- Lifts one corner of a 66 g indoor toy drone; turns anticlockwise seen from above.
- Hover: 16.5 g of lift at 22,700 rpm, for 1 mN m at most. Peak: 29,500 rpm, 1.3 mN m.
- Datum: rotor axis at the top of the motor's cap; heights in mm.
- Shaft: plain, 1.0 across, ends at height 4.0. It carries both torque and lift.
- Duct round it: radius 26.5, rim at height 3.3.
- The owner levers a broken propeller off with a nail or a thin fork from below, and presses a new one on by hand.
- Hits walls and floors; rooms of 5 to 35 °C.
- 200,000 a year.

Three blades reach 24.9 mm radius, 1.6 mm less than the duct's. To lift 16.5 g, air must pass the disc at √(0.162 N / (2 × 1.2 × 0.00196)) = 5.9 m/s. A pitch of 24 mm advances 0.024 × 378 = 9.1 m/s at hover speed, which leaves the blades a useful angle to the air. They twist from 30° at the root to 8.5° at the tip.

Nylon 6 is tough in a crash and stiff enough to grip a plain shaft. The bore is 0.95 ± 0.03 mm, so even the loosest is 0.02 mm tight. The shaft enters 3 mm and stops at the bore's end, which sets the hub 1 mm above the cap: room for the nail. Its grip when warm is still to be tested.

The blades are widest, 6.4 mm, at mid-radius, with 5% camber, a round nose and a 0.25 mm trailing edge. They are 0.75 mm thick over most of their outer half; thinner would drag less but be harder to fill. The mould pulls straight along the axis.

CAD program (build123d, mm):

```python
"""Propeller CCW. Turns anticlockwise seen from above. Its axis is z; z = 0 lies 37.2 below the top of the motor's cap."""

import math
from build123d import *

HUB_D, HUB_Z, HUB_TOP_Z, HUB_BORE_D, HUB_BORE_H = 4.5, 38.2, 44, 0.95, 3
BLADES = 3
BLADE = [(1, 2.3, 30, 40.9, 1), (4.5, 3.8, 30, 41, 0.9), (8, 5.4, 25.5, 41, 0.8), (12, 6.4, 17.5, 40.9, 0.75), (16, 6.4, 13.5, 40.8, 0.75),
         (20, 5.6, 11, 40.6, 0.75), (23, 4.4, 9.5, 40.5, 0.75), (24.9, 2.6, 8.5, 40.4, 0.65)]      # a pitch of 24, as thin as nylon fills
AEROFOIL = [(-1, 0), (-0.55, 0.75), (0, 1), (0.55, 1), (0.88, 0.62), (1, 0)]
BLADE_EDGE, CAMBER = 0.25, 0.05


def tan(degrees):
    return math.tan(math.radians(degrees))


def across_x(x):
    return Plane.YZ.offset(x)


def blade_line(row, share):
    """A point (y, z) of a blade section's camber line; share runs from -1 at the trailing to 1 at the leading edge."""
    _, width, angle, z, _ = row
    y = share * width / 2
    return y, z + y * tan(angle) + CAMBER * width * (1 - share ** 2)


with BuildPart() as blade:
    for row in BLADE:
        with BuildSketch(across_x(row[0])):
            with BuildLine():
                crest = row[4] / math.cos(math.radians(row[2])) - BLADE_EDGE
                back, face = (Spline([Vector(*blade_line(row, s)) + (0, side * (BLADE_EDGE + crest * full) / 2) for s, full in AEROFOIL]) for side in (1, -1))
                Line(back @ 0, face @ 0)
                Line(back @ 1, face @ 1)
            make_face()
    loft()
with BuildPart() as propeller:
    with BuildSketch(Plane.XZ) as hub:
        Polygon((0, HUB_Z), (HUB_D / 2, HUB_Z), (HUB_D / 2, HUB_Z + 0.8), (HUB_D / 2 - 0.07, HUB_TOP_Z), (0, HUB_TOP_Z), align=None)
        fillet(hub.vertices().group_by(Axis.Y)[-1].sort_by(Axis.X)[-1], 0.9)
    revolve(axis=Axis.Z)
    with PolarLocations(0, BLADES):
        add(blade.part)
    with BuildSketch(Plane.XZ):
        Polygon((0, HUB_Z), (HUB_BORE_D / 2 + 0.3, HUB_Z), (HUB_BORE_D / 2, HUB_Z + 0.4), (HUB_BORE_D / 2, HUB_Z + HUB_BORE_H), (0, HUB_Z + HUB_BORE_H), align=None)
    revolve(axis=Axis.Z, mode=Mode.SUBTRACT)

result = propeller.part
```
